Between the roll reducer and the wrist fork of a robot's forearm, a ring transmits 20 Nm of roll torque and at most 127 Nm of bending. With the reducer's front face as datum, forward positive, its 70 mm flange has six 3.4 mm holes on a 63 mm circle; the fork's face is at +12 mm, with a 52 mm pilot bore 4 mm deep and six M4 threads on a 62 mm circle, turned 30° from the reducer's; the fixed housing, 83 mm in diameter like the fork's neck, ends at −4 mm. The ring must also push a loose stop dog, 2.6 mm wide and 50° long between the centres of its round ends at 38.3 mm radius, which reaches up to 5 mm into it, so that roll ends 233° either way, and hold a cable sleeve by its 18 mm end, 6.1 mm long to the catch. The dog also lies in a track in the housing, centred at the bottom, which lets it move 92° either way; in a crash the tracks' ends must bear 2.6 kN from it. At zero roll a 3 mm gauge pin lies in a notch at the top of the ring's rim and in its like in the housing's, each 5 mm deep and 1.5 mm into the rim. An M3 plug screw goes into the ring's left side, at +7 mm. It works indoors, and 3,000 are made a year.

Every joint on this ring is round and concentric, so it is turned from 6061-T6 bar, then drilled, with one curved track milled for the dog and a notch for the gauge pin.

A 70 mm recess, 3 mm deep, centres it on the reducer, and a 51.98 mm pilot centres the fork. The rim is 83 mm in diameter, in line with both neighbours, and runs 1 mm from the housing.

The two screw circles are almost equal, so the screws alternate. The M4 heads are sunk 6.5 mm below the reducer's seat, with 5.5 mm of metal left under them; the fork is screwed on first and the reducer then covers the heads. Bending loads the worst M4 with 4 × 127 / (6 × 0.062) = 1.4 kN, well below its clamping force of about 3.5 kN at 2.8 Nm. The reducer's M3 screws are the weaker joint: the worst takes 4 × 127 / (6 × 0.063) = 1.3 kN, against about 2 kN at 1.2 Nm, so they hold too, with less to spare.

The dog's track is 3 mm wide and 5 mm deep, with walls of 1.8 and 1.7 mm. It leaves a solid piece at the top, whose ends push the dog. Between them the dog can move 141° either way, which with the housing's 92° makes 233°. In a crash they bear 2,600 / (2.6 × 4.6) = 217 MPa, below the 240 MPa at which 6061-T6 yields. A 6 mm web holds the cable sleeve.

The model, in build123d:

```python
"""Extension. The roll axis is x, forward is -x and up is +z; the brief's datum, the reducer's front face, lies at x = -77."""

import math
from typing import NamedTuple
from build123d import *

LEAD_IN = 0.5
TRAVEL = 1.5  # half the travel in a slot; this ring has none
PITCH = {2: 0.4, 2.5: 0.45, 3: 0.5, 4: 0.7, 5: 0.8, 12: 1}
CLEARANCE = {2: 2.4, 2.5: 2.9, 3: 3.4, 4: 4.5, 5: 5.5}
WASHER = {3: (3.2, 7, 0.5), 4: (4.3, 9, 0.8)}  # ISO 7089: bore, outside, thickness
MARK_W, MARK_L = 3, 5  # zero marks
DRILL_POINT = math.tan(math.radians(20))


def sign(up):
    return -1 if up[0] == "-" else 1


def spot(axis, u, v, level):
    return Vector({"x": (level, u, v), "y": (u, level, v), "z": (u, v, level)}[axis[-1]])


def facing(up, at, level, across=(1, 0)):
    """The place whose z points along up and whose x points along across."""
    return Plane(spot(up, *at, level), spot(up, *across, 0), spot(up, 0, 0, sign(up))).location


def polar(at, r, angle):
    return at[0] + r * math.cos(math.radians(angle)), at[1] + r * math.sin(math.radians(angle))


def ring(pcd, count, first=0, at=(0, 0)):
    return [polar(at, pcd / 2, first + 360 * k / count) for k in range(count)]


def arcs(chain, inset=0):
    """Start, middle and end of each arc of a chain; straight tangents join them."""
    ways = [math.degrees(math.atan2(b[1] - a[1], b[0] - a[0]) - math.acos((a[2] - b[2]) / math.dist(a[:2], b[:2])))
        for a, b in zip(chain, chain[1:] + chain[:1])]
    found = []
    for k, (u, v, r) in enumerate(chain):
        sweep = (ways[k] - ways[k - 1]) % 360 - 360 * (r < 0)
        found.append([polar((u, v), r - inset, ways[k - 1] + sweep * part) for part in (0, 0.5, 1)])
    return found


def outline(chain, axis="z", level=0, inset=0):
    bows = [[spot(axis, *p, level) for p in arc] for arc in arcs(chain, inset)]
    return Wire([edge for a, b in zip(bows, bows[1:] + bows[:1]) for edge in (Edge.make_three_point_arc(*a), Edge.make_line(a[2], b[0]))])


def prism(chain, axis, *levels, rounds=()):
    """A chain drawn through levels, each a number or (level, inset); rounds lists (level, edge radius)."""
    body = Solid.make_loft([outline(chain, axis, *(h if isinstance(h, tuple) else (h,))) for h in levels], ruled=True)
    for level, r in rounds:
        body = body.fillet(r, body.edges().filter_by_position(Axis((0, 0, 0), spot(axis, 0, 0, 1)), level - 0.01, level + 0.01))
    return body


def turned(axis, profile, at=(0, 0)):
    """A closed profile of (r, level) or (r, level, corner radius) revolved about an axis through at."""
    corners = [spot(axis, at[0] + p[0], at[1], p[1]) for p in profile]
    face = Face(Wire.make_polygon(corners))
    for p, corner in zip(profile, corners):
        if len(p) > 2:
            face = face.fillet_2d(p[2], [face.vertices().sort_by_distance(corner)[0]])
    return Solid.revolve(face, 360, Axis(spot(axis, *at, 0), spot(axis, 0, 0, 1)))


def stepped(axis, *steps, at=(0, 0)):
    """A stepped round from level, diameter, level, diameter, ..., level."""
    walls = [(d / 2, h) for k, d in enumerate(steps[1::2]) for h in (steps[2 * k], steps[2 * k + 2])]
    return turned(axis, [(0, steps[0]), *walls, (0, steps[-1])], at)


def bow(axis, at, r, first, last, width, level, other):
    """A curved slot about at, whose round ends have their centres at the angles first and last."""
    sides = [[polar(at, r + way * width / 2, angle) for angle in (first, (first + last) / 2, last)] for way in (1, -1)]
    ends = [[polar(polar(at, r, angle), width / 2, angle + way * turn) for turn in (0, 90, 180)] for angle, way in ((first, -1), (last, 1))]
    rim = Wire([Edge.make_three_point_arc(*[spot(axis, *p, level) for p in arc]) for arc in sides + ends])
    return Solid.extrude(Face(rim), spot(axis, 0, 0, other - level))


class Cut(NamedTuple):
    """One machined feature, cut from the side up, between the levels top and floor.
    face and pocket take a chain (with d, an island of that diameter stays at along);
    seat, spigot, bore, spot, drill, ream, tap and slot take centres and a diameter;
    notch takes its inner and outer end and a width; track takes a centre, a width, and as along its radius and end angles."""
    kind: str
    up: str
    top: float
    floor: float
    at: list
    d: float = 0
    along: tuple = (0, 1)


class Bolts(NamedTuple):
    """A pattern of screws whose heads look along up and bear on the level seat; over a slot or a terminal each has a washer."""
    size: float
    length: float
    up: str
    seat: float
    at: list
    standard: str = "ISO4762"
    washer: bool = False

    @property
    def lift(self):
        return WASHER[self.size][2] if self.washer else 0

    def clear(self, face):
        """Clearance holes, drilled from the mating face."""
        return Cut("drill", flipped(self.up), face, self.seat + sign(self.up), self.at, CLEARANCE[self.size])

    def through(self, face):
        """Clearance holes, drilled from the head's side."""
        return Cut("drill", self.up, self.seat, face - sign(self.up), self.at, CLEARANCE[self.size])

    def sunk(self, top, d):
        return Cut("spot", self.up, top, self.seat, self.at, d)

    def slots(self, face, along):
        return Cut("slot", self.up, self.seat, face - sign(self.up) * 0.5, self.at, CLEARANCE[self.size], along)

    def tapped(self, face):
        return Cut("tap", self.up, face, self.seat - sign(self.up) * (self.length - self.lift + 2 * PITCH[self.size]), self.at, self.size)

    def places(self, frame):
        return [frame * facing(self.up, at, self.seat) for at in self.at]


def flipped(up):
    return ("+" if sign(up) < 0 else "-") + up[1]


def cutters(cut):
    """The solids that a feature takes away."""
    kind, up, top, floor, at, d, along = cut
    s, r = sign(up), d / 2
    if kind in ("face", "pocket"):
        return [prism(at, up, floor, top) - stepped(up, floor, d, top, at=along) if d else prism(at, up, floor, top)]
    if kind == "slot":
        return [prism([(u + way * along[0], v + way * along[1], r) for way in (-TRAVEL, TRAVEL)], up, floor, top) for u, v in at]
    if kind == "notch":
        return [prism([(*end, r) for end in at], up, floor, top)]
    if kind == "track":
        return [bow(up, at[0], *along, d, floor, top)]
    if kind == "spigot":
        profile = [(r, floor), (r + 4, floor), (r + 4, top), (r - LEAD_IN, top), (r, top - s * LEAD_IN)]
    elif kind == "seat":
        profile = [(0, floor), (r, floor), (r, top - s * LEAD_IN), (r + LEAD_IN, top), (0, top)]
    elif kind == "tap":
        core, deep = (d - PITCH[d]) / 2, floor - s * 2 * PITCH[d]
        profile = [(0, deep - s * core * DRILL_POINT), (core, deep), (core, floor), (r, floor), (r, top), (0, top)]
    elif kind == "ream":
        core, deep = round(d - 0.2, 1) / 2, floor - s * 0.6
        profile = [(0, deep - s * core * DRILL_POINT), (core, deep), (core, floor), (r, floor), (r, top), (0, top)]
    elif kind == "drill":
        profile = [(0, floor - s * r * DRILL_POINT), (r, floor), (r, top), (0, top)]
    else:
        profile = [(0, floor), (r, floor), (r, top), (0, top)]
    return [turned(up, profile, centre) for centre in at]


def mark(up, face, centre, r, angle, length=MARK_L):
    """A notch in the rim of a joint's face. The other link has its like; at the axis's zero they are in line and a 3 mm gauge pin lies in both."""
    return Cut("notch", up, face + sign(up), face - sign(up) * length, [polar(centre, r + out, angle) for out in (0, 2 * MARK_W)], MARK_W)


class Gear(NamedTuple):
    """A hat-type strain wave unit: ring gear's face at z = 0, flexspline flange's face at z = length."""
    size: int
    ratio: int
    flange_d: float
    flange_t: float
    ring_d: float
    length: float
    flange_holes: tuple  # circle, count, first angle
    ring_holes: tuple
    screw: float
    shaft: float
    hollow: float
    grams: tuple  # flexspline, ring gear, wave generator


class Sleeve(NamedTuple):
    d: float
    bore: float
    length: float
    seat: float
    seat_l: float
    tail: float = 0  # a second seat, at the far end
    tail_l: float = 0


class Stop(NamedTuple):
    """A dog lies in a track of each link. The end of the turning link's track picks it up and pushes it to the end of the fixed link's."""
    r: float
    width: float
    depth: float
    half: float  # half the angle of the dog
    lug: float  # half the angle that the turning link's track leaves standing
    cells: int  # holes across the dog, which close up in a crash

    @property
    def travel(self):
        return STOP_ANGLE - (180 - self.lug - self.half)

    @property
    def dog_width(self):
        return self.width - DOG_PLAY

    @property
    def dog_height(self):
        return 2 * self.depth + JOINT_GAP - DOG_PLAY

    @property
    def cell(self):
        return Cut("drill", "+z", self.width / 2, -self.width / 2 - 1, [(0, 0)], CELL_D)

    @property
    def cell_places(self):
        angles = [math.degrees(CELL_PITCH / self.r) * (k - (self.cells - 1) / 2) for k in range(self.cells)]
        return [Rot(0, 0, angle) * facing("+x", (0, self.dog_height / 2), self.r) for angle in angles]

    def track(self, up, face, centre, middle, fixed):
        half = self.travel + self.half if fixed else 180 - self.lug
        return Cut("track", up, face + sign(up), face - sign(up) * self.depth, [centre], self.width, (self.r, middle - half, middle + half))


GEAR_4 = Gear(14, 50, 70, 10, 54, 30, (63, 6, 45), (46, 6, 30), 3, 24, 20, (230, 260, 70))
SLEEVE_4 = Sleeve(19, 16, 54, 18, 6.1)
STOP_ANGLE, DOG_PLAY, JOINT_GAP = 233, 0.4, 1
STOP_4 = Stop(38.3, 3, 5, 25, 14, 3)
CELL_D, CELL_PITCH = 6.5, 8
NECK_R = 41.5
HOUSING_X = (-73, 37)
GEAR_4_X = -47
MARK_4 = (NECK_R, 90)
FORK_END, EXTENSION_END, FORK_PILOT = -89, HOUSING_X[0] - JOINT_GAP, 52
FORK_BOLTS = Bolts(4, 12, "+x", -83.5, ring(62, 6, 15))
EXTENSION_BOLTS = Bolts(3, 16, "+x", GEAR_4_X - GEAR_4.length + GEAR_4.flange_t, ring(*GEAR_4.flange_holes))
RING_PLUG = Bolts(3, 4, "-y", -NECK_R + 1.2, [(-84, 0)], "ISO7380")  # a plug screw
FIT = 0.02  # play of a pilot
EXTENSION = [(SLEEVE_4.seat / 2, EXTENSION_END - 3.5), (SLEEVE_4.seat / 2 + 0.5, EXTENSION_END - 3), (GEAR_4.flange_d / 2, EXTENSION_END - 3),
    (GEAR_4.flange_d / 2, EXTENSION_END - 0.5), (GEAR_4.flange_d / 2 + 0.5, EXTENSION_END),
             (NECK_R, EXTENSION_END), (NECK_R, FORK_END), ((FORK_PILOT - FIT) / 2, FORK_END), ((FORK_PILOT - FIT) / 2, FORK_END - 2.5),
             (FORK_PILOT / 2 - 0.5, FORK_END - 3), (22, FORK_END - 3), (22, EXTENSION_END - 9), (SLEEVE_4.seat / 2, EXTENSION_END - 9)]
EXTENSION_CUTS = [FORK_BOLTS.sunk(EXTENSION_END - 3, 7.5), FORK_BOLTS.through(FORK_END), EXTENSION_BOLTS.tapped(EXTENSION_END - 3), RING_PLUG.sunk(-NECK_R, 7),
    RING_PLUG.tapped(RING_PLUG.seat), STOP_4.track("+x", EXTENSION_END, (0, 0), 270, False), mark("+x", EXTENSION_END, (0, 0), *MARK_4)]
blank = turned("x", EXTENSION)
cuts = EXTENSION_CUTS

with BuildPart() as piece:
    add(blank)
    for stage in (("face", "pocket"), ("bore", "spot"), ("seat", "spigot", "slot", "track", "notch"), ("drill", "ream", "tap")):
        if solids := [solid for cut in cuts if cut.kind in stage for solid in cutters(cut)]:
            add(solids, mode=Mode.SUBTRACT)

result = piece.part
```
